This is the rigid body of a teenager's prosthetic right hand: palm, fixed thumb and three still fingers. From the centre of the wrist face, X runs to the fingertips, Y to the thumb side and Z out of the back. A stud flange, 44 mm across and 4 mm thick with four M4 screws on a 32 mm circle, carries it.

A gearbox drops in from the back, within X 46 to 111 and Y −18 to 30. Its plate rests at Z 1.5; a block at X 80.5 to 111, Y 9 to 26 reaches Z −20.5. M2.5 screws enter it from the thumb side at X 49.5 and 72.5, Z 10.5. Two M3 screws hold it down at Y −14.5, X 50 and 89.5.

The index finger swings about a Y axis at X 105.5, Z 0 and presses the thumb tip, near (111, 18, −50), with 18 N. A stretched pad with an inner bead covers that tip. Keep it light; 20 a year.

The shape is free-form, hollow and needed 20 times a year, so it is printed in resin, standing on its cuff.

Palm and thumb are hollow with a 2.6 mm wall. Even 18 N square across the thumb, 63 mm from its root, gives only 18 × 63 / 1,200 mm³ = 0.9 MPa, so mass decides, not strength. Uncured resin leaves through an 18 mm mouth and a 4 mm vent in the cuff, both behind the stud's flange once it is fitted.

The gearbox pocket has 0.3 mm of play and its own 2.5 mm wall, so wet air that reaches the gears does not fill the hollow. A window at the knuckle lets the finger swing and drains the pocket.

Threads cut in resin would wear, so the M4 and M3 screws go into brass inserts bonded in 6.5 and 4.8 mm holes, with solid resin left round them. The stud's flange sinks 3 mm into the cuff, which centres it. A 10 mm blend joins thumb and palm. A groove round the thumb tip holds the pad's bead.

The model, in CadQuery:

```python
"""Hand body, from the centre of the wrist face. The gearbox's own X and Y count from its rotor axis, which stands at ROTOR."""

import math
import cadquery as cq

CUFF_D, CUFF_L, CUFF_FACETS = 50, 25, 32
PALM = [  # X, then twelve (Y, Z) round the section, from the back over the thumb side
    (14, [(0, 22.5), (12, 19.5), (19.5, 11), (22, 0), (18, -11), (10, -16), (2, -17), (-6, -17), (-13, -15), (-20, -6), (-21, 5), (-12, 18)]),
    (25, [(0, 24), (13, 22), (22, 12.5), (24, 0), (19, -12), (10, -17), (2, -18), (-6, -18), (-14, -16), (-22, -7), (-22.5, 6), (-13, 19)]),
    (37, [(0, 22.5), (14, 22), (23.5, 13), (25.5, 0), (21, -13), (12, -20), (2, -20.5), (-7, -20), (-16, -18), (-24, -8), (-24, 5), (-14, 17.5)]),
    (50, [(0, 20.5), (15, 20.5), (25.5, 14), (28.5, 1), (25, -14), (15, -23), (3, -23), (-8, -21), (-20, -20), (-28, -9), (-27, 4), (-16, 15.5)]),
    (64, [(0, 18.5), (16, 18.5), (27, 14), (31.5, 1), (28, -16), (18, -26), (5, -24), (-8, -19), (-22, -20), (-32, -10), (-30, 2), (-18, 13)]),
    (76, [(0, 16), (16, 16.5), (27.5, 12.5), (32, 1), (29, -15), (19, -25), (6, -21), (-8, -16), (-23, -19), (-34, -11), (-33, 0), (-19, 10.5)]),
    (88, [(0, 13), (15, 13), (26, 10.5), (31.5, 1), (28, -11), (18, -18), (5, -16), (-8, -15.5), (-24, -18), (-34.7, -12), (-33.7, -2), (-19, 8)]),
    (100, [(0, 10), (13, 9.5), (23, 7), (29, 0), (25, -9), (16, -13), (4, -15), (-9, -17), (-24, -18.5), (-34.6, -14), (-33.7, -4), (-19, 5)]),
    (110, [(0, 5), (8, 4), (13, 1), (15, -3), (13, -9), (8, -12), (1, -14), (-10, -16), (-23, -18), (-33, -16), (-32, -7), (-17, 0)]),
    (118, [(-2, -4), (1, -4), (3, -5), (4, -7), (3, -9), (1, -10), (-3, -11), (-11, -13), (-21, -15), (-28, -15), (-27, -12), (-13, -7)]),
]
MIDDLE = [(92, 0, 0, 7), (108, -0.5, -4, 8.5), (118, -0.5, -6.5, 8), (129, -0.5, -8, 7.5), (143, 0, -11, 7.8), (157, 1, -16.5, 7), (167, 2, -22, 6.7), (177.5, 3, -27, 6.1)]  # X, Y, Z, radius
RING = [(92, -15, -3, 6.5), (110, -16, -7.5, 7), (126, -16, -11, 6.8), (142, -16, -14, 7), (156, -15, -20.5, 6.7), (167, -14, -27.5, 6.4)]
LITTLE = [(86, -26, -6, 5.5), (104, -29, -10, 5.7), (119, -29, -14, 5.7), (131, -28.3, -20.5, 5.7), (141, -26.3, -29, 5.6)]
THUMB = [(30, 4, -2, 9), (44, 9, -10, 12.5), (58, 13.5, -19, 14), (72, 16.5, -28.5, 12.8), (84, 17.5, -34.5, 10.3)]
THUMB_BLEND = 10
THUMB_TIP = ((96, 18, -41), 31, [(0, 8.7), (6, 7.5), (12, 5.5)])  # last joint, its angle to X, (distance, radius) along it
PAD_BEAD = (3, 0.9)  # distance from the rim, radius: it sits in a groove round the tip
HAND_WALL, HOLLOW_X, THUMB_HOLLOW = 2.6, (14, 104), (44, 86)  # the wall, and from X to X of the hollows in palm and thumb
HOLLOW_MOUTH, POCKET_WALL, POCKET_PLAY, WHEEL_PLAY = 18, 2.8, 0.3, 0.7  # the pocket is shut off from the hollow, and drains by the knuckle window
VENT_D, VENT_R = 4, 13.5  # second way out for the resin, under the wrist stud
CUFF_INSERT, POCKET_INSERT, INSERT_PLAY, INSERT_BOSS = (4, 6.3, 8), (3, 4.6, 6), 0.2, (10, 10)  # thread, over the knurl, length; room for epoxy; the boss's diameter and depth
KNUCKLE = (105.5, 17)  # X, Y
ROTOR = (68, 2)
KNUCKLE_WINDOW = [(86.5, -20.8), (88, -9), (98.5, -4.5), (100, 2), (102, 14), (120, 14), (120, -20.8)]  # X, Z


def polar(r, angle):
    return cq.Vector(r * math.cos(math.radians(angle)), r * math.sin(math.radians(angle)), 0)


MODULE = 0.5
PINION_TEETH = 12
WHEEL_TEETH = (24, 36, 48)
SHIFT = 0.3
CENTRES = [MODULE * (PINION_TEETH + z) / 2 for z in WHEEL_TEETH]
GEAR_Z = (6.2, 10.5, 13.9)
WORM_MODULE = 0.8
WORM_PITCH_D = 10
WORM_WHEEL_TEETH = 30
WORM_CENTRES = (WORM_PITCH_D + WORM_MODULE * WORM_WHEEL_TEETH) / 2
PIVOT = cq.Vector(KNUCKLE[0] - ROTOR[0], KNUCKLE[1] - ROTOR[1], 0)
WORM_AT = PIVOT - cq.Vector(WORM_CENTRES, 0, 0)
LAY1_ANGLE = 30
LAY1_AT = polar(CENTRES[0], LAY1_ANGLE)
LAY_SPAN = WORM_AT - LAY1_AT
LAY2_AT = LAY1_AT + polar(
    CENTRES[1],
    math.degrees(
        math.atan2(LAY_SPAN.y, LAY_SPAN.x)
        - math.acos((CENTRES[1] ** 2 + LAY_SPAN.Length**2 - CENTRES[2] ** 2) / (2 * CENTRES[1] * LAY_SPAN.Length))
    ),
)
SHAFTS = [cq.Vector(0, 0, 0), LAY1_AT, LAY2_AT, WORM_AT]
BREAK = 0.2
PLATE_T = 4
FLOOR_Z = 5.5
BACK_Z = FLOOR_Z - PLATE_T
BLOCK_X, BLOCK_Y, FOOT_Z, CHEEK_R = 12.5, (7, 24), -20.5, 5.5
BLOCK_END = PIVOT.x + CHEEK_R
PLATE_EDGE = [(-5.5, 19, 3), (-15, 10, 4), (-22, 10, 3)]  # X, Y, corner radius
FRAME_OUTLINE = [(BLOCK_END, BLOCK_Y[0], 0), (BLOCK_END, BLOCK_Y[1], 0), (BLOCK_X, BLOCK_Y[1], 0), (8, 19, 4), *PLATE_EDGE, (-22, -20, 4), (25.5, -20, 4), (25.5, BLOCK_Y[0], 4)]
HAND_SCREWS, HAND_SCREW_Z = [(4.5, 19, 10), (-18.5, 10, 16)], 10.5  # X, Y of the gearbox face that the screw enters, screw length; they only locate the frame, at 0.15 N m
FLOOR_SCREWS = [(-18, -16.5), (21.5, -16.5)]
HAND_SCREW_GRIP = 5.5
STUD_FLANGE_D = 44
STUD_SUNK = 3
STUD_PCD = 32


def outline(corners, z=0):
    """A closed outline round corners (x, y, radius), the first of them sharp."""
    path = cq.Workplane("XY", origin=(0, 0, z)).moveTo(*corners[0][:2])
    for before, (x, y, r), after in zip(corners, corners[1:], [*corners[2:], corners[0]]):
        if not r:
            path = path.lineTo(x, y)
            continue
        p = cq.Vector(x, y, 0)
        a = (cq.Vector(before[0], before[1], 0) - p).normalized()
        b = (cq.Vector(after[0], after[1], 0) - p).normalized()
        half = math.acos(a.dot(b)) / 2
        start, end = p + a * (r / math.tan(half)), p + b * (r / math.tan(half))
        middle = p + (a + b).normalized() * (r / math.sin(half) - r)
        path = path.lineTo(start.x, start.y).threePointArc((middle.x, middle.y), (end.x, end.y))
    return path.close()


def bored(steps, lead=BREAK):
    """A hole to subtract, down from z = 0: steps of (diameter, depth), and a lead-in."""
    r, profile, top = steps[0][0] / 2, [], -lead
    for d, depth in steps:
        profile += [(d / 2, top), (d / 2, -depth)]
        top = -depth
    points = list(dict.fromkeys([(0, 0), (r + lead, 0), *profile, (0, top)]))
    return cq.Workplane("XZ").polyline(points).close().revolve(360, (0, 0, 0), (0, 1, 0)).val()


def loop(points):
    return cq.Wire.assembleEdges([cq.Edge.makeSpline(points, periodic=True, parameters=list(range(len(points) + 1)))])


def faired(rows, step):
    """Rows at even steps, on a smooth curve through the given ones."""
    runs = [math.dist(a, b) for a, b in zip(rows, rows[1:])]
    rates = [[(v - u) / h for u, v in zip(a, b)] for a, b, h in zip(rows, rows[1:], runs)]
    slopes = [rates[0], *([(p * k + q * h) / (h + k) for p, q in zip(a, b)] for a, b, h, k in zip(rates, rates[1:], runs, runs[1:])), rates[-1]]
    out, count = [], round(sum(runs) / step)
    for i in range(count + 1):
        s, k = i * sum(runs) / count, 0
        while k < len(runs) - 1 and s > runs[k]:
            s, k = s - runs[k], k + 1
        t, h = s / runs[k], runs[k]
        out.append([(1 + 2 * t) * (1 - t) ** 2 * a + t * (1 - t) ** 2 * h * p + t * t * (3 - 2 * t) * b + t * t * (t - 1) * h * q for a, b, p, q in zip(rows[k], rows[k + 1], slopes[k], slopes[k + 1])])
    return out


def tip_place(tip):
    """The last joint of a digit, with Z along it."""
    return cq.Location(tip[0], (0, 1, 0), 90 + tip[1])


def digit(rows, tip=None):
    """Round sections along a finger, closed by a dome."""
    if tip:
        rows = [*rows, *((*(tip_place(tip) * cq.Location((0, 0, s))).toTuple()[0], r) for s, r in tip[2])]
    end, r = cq.Vector(*rows[-1][:3]), rows[-1][3]
    way = (end - cq.Vector(*rows[-2][:3])).normalized()
    dome = [(*(end + way * (r * math.sin(math.radians(a)))).toTuple(), r * math.cos(math.radians(a))) for a in (30, 55, 72, 86)]
    rows = faired([*rows, *dome], 3)
    sections = []
    for k, row in enumerate(rows):
        way = (cq.Vector(*rows[min(k + 2, len(rows) - 1)][:3]) - cq.Vector(*rows[max(k - 2, 0)][:3])).normalized()
        up = way.cross(cq.Vector(0, 1, 0)).normalized()
        side = up.cross(way)
        sections.append(loop([cq.Vector(*row[:3]) + (up * math.sin(a) - side * math.cos(a)) * row[3] for a in (j * math.pi / 4 for j in range(8))]))
    return cq.Solid.makeLoft(sections)


def tip_diameter(stage):
    return MODULE * (WHEEL_TEETH[stage] + 2 - 2 * SHIFT)


def gearbox_room(play):
    """What the gearbox sweeps as it goes into the back of the hand."""
    room = outline(FRAME_OUTLINE, BACK_Z - play + POCKET_PLAY).offset2D(play).extrude(40)
    room = room.union(
        cq.Workplane("XY", origin=(BLOCK_X - play, BLOCK_Y[0] - play, FOOT_Z - play))
        .box(45, BLOCK_Y[1] - BLOCK_Y[0] + 2 * play, 60, centered=False)
    )
    for stage in (1, 2):
        shaft = SHAFTS[stage + 1]
        room = room.union(
            cq.Workplane("XY", origin=(shaft.x, shaft.y, GEAR_Z[stage] - WHEEL_PLAY - play))
            .circle(tip_diameter(stage) / 2 + WHEEL_PLAY + play)
            .extrude(20)
        )
    if play > POCKET_PLAY:  # the side wall beside the block stays solid
        room = room.union(
            cq.Workplane("XY", origin=(BLOCK_X - play, BLOCK_Y[1], FOOT_Z - play)).box(45, 15, 60, centered=False)
        )
    else:
        for x, y, _ in HAND_SCREWS:  # pads that the screws draw the gearbox against
            room = room.cut(
                cq.Workplane("XY", origin=(x, y, BACK_Z)).box(5, 2 * play, 40, centered=(True, False, False))
            )
    return room.translate((*ROTOR, 0))


def tip_groove(tip):
    (s0, r0), (s1, r1) = tip[2][:2]
    ring = (
        cq.Workplane("XZ")
        .moveTo(r0 + (r1 - r0) * (PAD_BEAD[0] - s0) / (s1 - s0), PAD_BEAD[0])
        .circle(PAD_BEAD[1])
        .revolve(360, (0, 0, 0), (0, 1, 0))
        .rotate((0, 0, 0), (0, 0, 1), 25)
    )
    return ring.val().moved(tip_place(tip))


def insert_hole(d, outside, length):
    return bored([(outside + INSERT_PLAY, length), (d + 0.4, length + 2)])


def hand_screw_place(x, y, length):
    """Where a hand screw's head sits, with Z along the knuckle axis."""
    return cq.Location((ROTOR[0] + x, ROTOR[1] + y + length - HAND_SCREW_GRIP, HAND_SCREW_Z), (1, 0, 0), -90)


STUD_SCREWS = [polar(STUD_PCD / 2, 45 + 90 * k) for k in range(4)]
STUD_IN_HAND = cq.Location((STUD_SUNK, 0, 0), (0, 1, 0), -90)
POCKET_INSERTS = [cq.Location((ROTOR[0] + x, ROTOR[1] + y, BACK_Z)) for x, y in FLOOR_SCREWS]
PALM_STRETCH = 3.5  # X counts so many times in spacing the sections
PALM_ROWS = [(row[0] / PALM_STRETCH, list(zip(row[1::2], row[2::2]))) for row in faired([(PALM_STRETCH * x, *(c for p in points for c in p)) for x, points in PALM], 18)]


def palm_section(x, points, inset=0):
    ring = [cq.Vector(x, y, z) for y, z in points]
    return loop([p + (b - a).cross(cq.Vector(1, 0, 0)).normalized() * inset for a, p, b in zip([ring[-1], *ring], ring, [*ring[1:], ring[0]])])


def make_hollow():
    palm = cq.Solid.makeLoft([palm_section(x, points, HAND_WALL) for x, points in PALM_ROWS if HOLLOW_X[0] <= x < HOLLOW_X[1]])
    thumb = digit([(x, y, z, r - HAND_WALL) for x, y, z, r in THUMB if THUMB_HOLLOW[0] <= x < THUMB_HOLLOW[1]])
    hollow = cq.Workplane(obj=palm).union(thumb).cut(gearbox_room(POCKET_WALL))
    for screw in HAND_SCREWS:
        hollow = hollow.cut(cq.Workplane("XY").cylinder(30, 5).val().moved(hand_screw_place(*screw)))
    for place in POCKET_INSERTS:
        hollow = hollow.cut(cq.Workplane("XY").cylinder(2 * INSERT_BOSS[1], INSERT_BOSS[0] / 2).val().moved(place))
    return max(hollow.solids().vals(), key=lambda s: s.Volume())


def make_hand_body():
    hand = (
        cq.Workplane(obj=cq.Solid.makeLoft([palm_section(*row) for row in PALM_ROWS]))
        .union(digit(THUMB, THUMB_TIP))
        .edges(cq.selectors.BoxSelector((30, -40, -30), (100, 40, 0)))  # where the thumb leaves the palm
        .fillet(THUMB_BLEND)
        .cut(tip_groove(THUMB_TIP))
    )
    for finger in (MIDDLE, RING, LITTLE):
        hand = hand.union(digit(finger))

    cuff = (
        cq.Workplane("YZ")
        .polygon(CUFF_FACETS, CUFF_D / math.cos(math.pi / CUFF_FACETS))  # CUFF_D is over the flats
        .extrude(CUFF_L)
        .faces("<X")
        .edges()
        .chamfer(0.5)
    )
    window = cq.Workplane("XZ", origin=(0, KNUCKLE[1], 0)).polyline(KNUCKLE_WINDOW).close().extrude(-20)
    hand = hand.union(cuff).cut(gearbox_room(POCKET_PLAY)).cut(window).cut(make_hollow())

    stud_seat = bored([(STUD_FLANGE_D + 0.3, STUD_SUNK), (HOLLOW_MOUTH, HOLLOW_X[0] + 2)], 0.4)
    hand = hand.cut(stud_seat.moved(cq.Location((0, 0, 0), (0, 1, 0), -90)))
    for p in STUD_SCREWS:
        hand = hand.cut(insert_hole(*CUFF_INSERT).moved(STUD_IN_HAND * cq.Location(p)))
    for place in POCKET_INSERTS:
        hand = hand.cut(insert_hole(*POCKET_INSERT).moved(place))
    hand = hand.cut(bored([(VENT_D, HOLLOW_X[0])]).moved(STUD_IN_HAND * cq.Location((VENT_R, 0, 0))))
    for screw in HAND_SCREWS:
        hole = bored([(4.9, 12), (2.9, 13 + screw[2] - HAND_SCREW_GRIP)], 0)
        hand = hand.cut(hole.moved(hand_screw_place(*screw) * cq.Location((0, 0, 12))))
    return hand


result = make_hand_body()
```
